- Closes a robot's pedestal and carries the shoulder's motor below and its reducer above.
- Datum: shoulder axis, x to the rear, z 0 on the pedestal's top face.
- Pedestal: 118 mm bore on the axis; M6 threads at (-55.5, ±42) and (90, ±56); 4 mm dowel at (95, 31). Outline x -74 to 100, y ±66.
- Reducer: 110 mm ring, twelve M4 screws on 102 mm, flange face at z -11, greased.
- Motor: 50 mm pilot, four M5 on 70 mm, flange 15 mm below the reducer's face.
- A cable duct, y ±20, runs rearward from x 66 and needs 4 mm above z 0.
- The arm sweeps past at z 17.
- Loads: 137 N m drive torque, 96 N m overhang. Overruns strike a 29 x 14 mm wear block, held by two M4 screws 17 mm apart, on either flank, at x 62, with an estimated 50 kN.
- 800 a year.

Reducer and motor must share one axis, so both their bores belong in one piece and are cut in one set-up. I mill it from 6061-T6.

The flange is 15 mm thick, which leaves 2 mm under the sweeping arm. The reducer's face lies below the pedestal's top, so a spigot of 117.94 mm hangs 26 mm into the pedestal's bore. It holds a 110 mm well, with about 4 mm of wall, and a 15 mm floor between reducer and motor. Blind threads from both sides keep grease from leaking along the screws, and an O-ring groove seals the motor's flange.

The spigot centres the plate. Slots for two 12 mm dowels point at the axis, so the dowels only set the angle and take twist.

A stop blow of 50 kN spread over the wear block is about 130 MPa, below the alloy's yield of about 275. Two M4 threads in each flank hold the block. But the blow also twists the plate: 50 kN at x 62 is 3.1 kN m, and four M6 screws of about 15 kN each hold only some 0.8 kN m by friction. The 4 mm dowel alone would be left with 23 kN and give way. So two hardened 12 mm dowels at (80, ±35), 8 mm deep in plate and pedestal, take the other 2.3 kN m at about 140 MPa. I ask the pedestal's designer for their two press-fit holes; the dowels are cut to 16 mm. The 4 mm dowel stands free in a 5 mm hole and carries nothing. The duct is a 4 mm deep recess underneath. Notches at y ±66 mark the arm's zero.

The model, in CadQuery:

```python
"""Top plate."""

import math
import cadquery as cq

Z_TOP_PLATE = 237
Z_DECK = 252
PITCH = {2.5: 0.45, 3: 0.5, 4: 0.7, 5: 0.8, 6: 1, 8: 1.25, 12: 1.75}
CLEAR = {2.5: 2.9, 3: 3.4, 4: 4.5, 5: 5.5, 6: 6.6, 8: 9}
TAP_DRILL = {2.5: 2.05, 3: 2.5, 4: 3.3, 5: 4.2, 6: 5, 8: 6.8, 12: 10.2}
COUNTERBORE = {2.5: (5, 3), 3: (6, 3.5), 4: (8, 4.5), 5: (10, 6), 6: (12, 6.5), 8: (16, 8.5)}  # diameter, depth
LEAD_IN = 0.5  # chamfer at the mouth of each seat
DOWEL_EDGE = 0.3
DOWEL_SLOT = dict(length=13, width=12.04, depth=9)  # for a 12 mm dowel; it points at the spigot's axis, so that its dowel only clocks the piece and takes twist


def ring(d, count, start=0):
    """Points on a bolt circle."""
    return [(d / 2 * math.cos(a), d / 2 * math.sin(a)) for a in (math.radians(start + 360 * k / count) for k in range(count))]


def tan(degrees):
    return math.tan(math.radians(degrees))


J1_GEAR = dict(size=25, ratio=80, od=110, flange=3.3, ring=22, spline_od=85, spline=24, top=34, flex=63.5, outer_pcd=102, inner_pcd=77, m=4, seals=(90, 66))
GEAR_OUTER_SCREWS = 12
SEAL_GROOVE = (2, 1.15)
MOTOR_SEAL = 53
MOTOR_WALL = 15  # between a motor's flange and its reducer
GEAR_THREAD, MOTOR_THREAD = 9.5, 9.5
MOTOR_60 = dict(side=60, corner=80, flange=8, pilot=(50, 3), pcd=70, m=5, shaft=14, brake=0, encoder=25, drum=34, notch=5)
J1_MOTOR = dict(MOTOR_60, length=90, out=30)
PED_FRONT, PED_REAR, PED_HALF, PED_R, PED_CORNER = -74, 100, 66, 80, 3
POSTS = [(-55.5, -42), (90, -56), (90, 56), (-55.5, 42)]
DUCT_HALF, DUCT_Z, DUCT_R = 20, (213, 241), 7  # the harness's way to the rear; these heights, like Z_TOP_PLATE and Z_DECK, count from the robot's table
DUCT_FRONT = 66  # it runs so far forward through the top flange and under the top plate
SPIGOT_D, SPIGOT_PLAY = 118, 0.06
TOP_DOWEL, TOP_DOWEL_HOLE = (95, 31), (5, 6)  # diameter, depth: the hole clears this 4 mm dowel, which is too thin for a stop's blow
TWIST_DOWELS = [(80, -35), (80, 35)]  # they keep a stop's blow from turning the plate
TOP_T = Z_DECK - Z_TOP_PLATE
WELL_DEPTH = 26  # the reducer's outer ring and its screw heads lie in it
Z_J1_GEAR = Z_DECK - WELL_DEPTH
Z_J1_MOTOR = Z_J1_GEAR - MOTOR_WALL
ZERO_MARK = (2, 4, 2)  # width, length, depth
STOP_BLOCK_X = 62
STOP_BLOCK_PITCH = 17
STOP_BLOCK_THREAD = 7.5


def facing(point, normal):
    """A place on a face, with z out of the face."""
    return cq.Location(cq.Plane(origin=point, xDir=(1, 0, 0), normal=normal))


def above(points, z):
    return [cq.Location((x, y, z)) for x, y in points]


def below(points, z):
    return [cq.Location((x, y, z), (180, 0, 0)) for x, y in points]


def turned(*outline):
    """A solid of revolution about z from (diameter, z) points."""
    return (
        cq.Workplane("XZ")
        .polyline([(d / 2, z) for d, z in outline])
        .close()
        .revolve(360, (0, 0, 0), (0, 1, 0))
    )


def sleeve(bore, d, z0, z1):
    return turned((bore, z0), (d, z0), (d, z1), (bore, z1))


def groove_d(bore):
    """The mean diameter of an O-ring's groove."""
    return bore - 0.1 + SEAL_GROOVE[0]


def seal_groove(bore, z0, z1):
    return sleeve(groove_d(bore) - SEAL_GROOVE[0], groove_d(bore) + SEAL_GROOVE[0], z0, z1)


def drill_depth(m, thread):
    return thread + 3 * PITCH[m]


def point_height(d):
    return d / 2 / tan(70)


def tapped(m, thread):
    """A blind tapped hole with its deeper core hole."""
    core, deep = TAP_DRILL[m], drill_depth(m, thread)
    return turned((0, 0), (m, 0), (m, -thread), (core, -thread), (core, -deep), (0, -deep - point_height(core)))


def seat(d, depth):
    """A bore with a lead-in."""
    return turned((0, 0), (d + 2 * LEAD_IN, 0), (d, -LEAD_IN), (d, -depth), (0, -depth))


def dowel_slot():
    """Along x, with a lead-in."""
    length, width = DOWEL_SLOT["length"], DOWEL_SLOT["width"]
    lead_in = cq.Workplane().slot2D(length + 2 * DOWEL_EDGE, width + 2 * DOWEL_EDGE).extrude(DOWEL_EDGE, taper=45)
    return cq.Workplane().slot2D(length, width).extrude(DOWEL_SLOT["depth"]).union(lead_in)


def slot_under(point):
    """A slot's place in the underside, with x along the line to the spigot's axis."""
    x, y = point
    return cq.Location((x, y, 0), (0, 0, math.degrees(math.atan2(y, x))))


def sink(body, cutter, places):
    """Takes a hole out of the body at each place."""
    for place in places:
        body = body.cut(cutter.val().moved(place))
    return body


def pedestal_outline():
    """Flat front, round front corners, flat sides."""
    nose = math.sqrt(PED_R**2 - PED_FRONT**2)
    side = -math.sqrt(PED_R**2 - PED_HALF**2)
    middle = (math.atan2(nose, PED_FRONT) + math.atan2(PED_HALF, side)) / 2
    mid_x, mid_y = PED_R * math.cos(middle), PED_R * math.sin(middle)
    return (
        cq.Workplane()
        .moveTo(PED_FRONT, -nose)
        .lineTo(PED_FRONT, nose)
        .threePointArc((mid_x, mid_y), (side, PED_HALF))
        .lineTo(PED_REAR - PED_CORNER, PED_HALF)
        .lineTo(PED_REAR, PED_HALF - PED_CORNER)
        .lineTo(PED_REAR, PED_CORNER - PED_HALF)
        .lineTo(PED_REAR - PED_CORNER, -PED_HALF)
        .lineTo(side, -PED_HALF)
        .threePointArc((mid_x, -mid_y), (PED_FRONT, -nose))
        .close()
    )


def duct():
    """The harness's way through the pedestal's top flange and rear wall."""
    return (
        cq.Workplane(origin=(DUCT_FRONT, 0, 0))
        .box(PED_REAR + 3 * DUCT_R - DUCT_FRONT, 2 * DUCT_HALF, DUCT_Z[1] - Z_TOP_PLATE, centered=(False, True, False))
        .edges("|Z")
        .fillet(DUCT_R)
    )


TOP_PLATE_SLOTS = [slot_under(p) for p in TWIST_DOWELS]
STOP_BLOCK_SCREWS = [(s * STOP_BLOCK_PITCH / 2, 0) for s in (-1, 1)]
STOP_BLOCK_HOLES = [facing((STOP_BLOCK_X + x, s * PED_HALF, TOP_T / 2), (0, s, 0)) for s in (-1, 1) for x, _ in STOP_BLOCK_SCREWS]

floor, bottom, spigot = Z_J1_GEAR - Z_TOP_PLATE, Z_J1_MOTOR - Z_TOP_PLATE, SPIGOT_D - SPIGOT_PLAY

plate = pedestal_outline().extrude(TOP_T).edges(">Z").chamfer(LEAD_IN)
plate = plate.union(turned((0, 0), (spigot, 0), (spigot, bottom + 1), (spigot - 2, bottom), (0, bottom)))
plate = plate.cut(duct())
plate = sink(plate, seat(J1_GEAR["od"], WELL_DEPTH), above([(0, 0)], TOP_T))
plate = sink(plate, seat(J1_MOTOR["pilot"][0], MOTOR_WALL), below([(0, 0)], bottom))
plate = plate.cut(seal_groove(MOTOR_SEAL, bottom, bottom + SEAL_GROOVE[1]))
plate = sink(plate, tapped(4, GEAR_THREAD), above(ring(J1_GEAR["outer_pcd"], GEAR_OUTER_SCREWS), floor))
plate = sink(plate, tapped(5, MOTOR_THREAD), below(ring(J1_MOTOR["pcd"], 4, 45), bottom))
plate = (
    plate.copyWorkplane(cq.Workplane("XY", origin=(0, 0, TOP_T)))
    .pushPoints(POSTS)
    .cboreHole(CLEAR[6], *COUNTERBORE[6], depth=TOP_T)
)
plate = sink(plate, dowel_slot(), TOP_PLATE_SLOTS)
plate = sink(plate, seat(*TOP_DOWEL_HOLE), below([TOP_DOWEL], 0))
plate = sink(plate, tapped(4, STOP_BLOCK_THREAD), STOP_BLOCK_HOLES)

# notches in the edges that run along x
zero_marks = (
    cq.Workplane("XY", origin=(0, 0, TOP_T))
    .pushPoints([(0, -PED_HALF), (0, PED_HALF)])
    .slot2D(2 * ZERO_MARK[1], ZERO_MARK[0], 90)
    .extrude(-ZERO_MARK[2])
)
plate = plate.cut(zero_marks)

result = plate
```
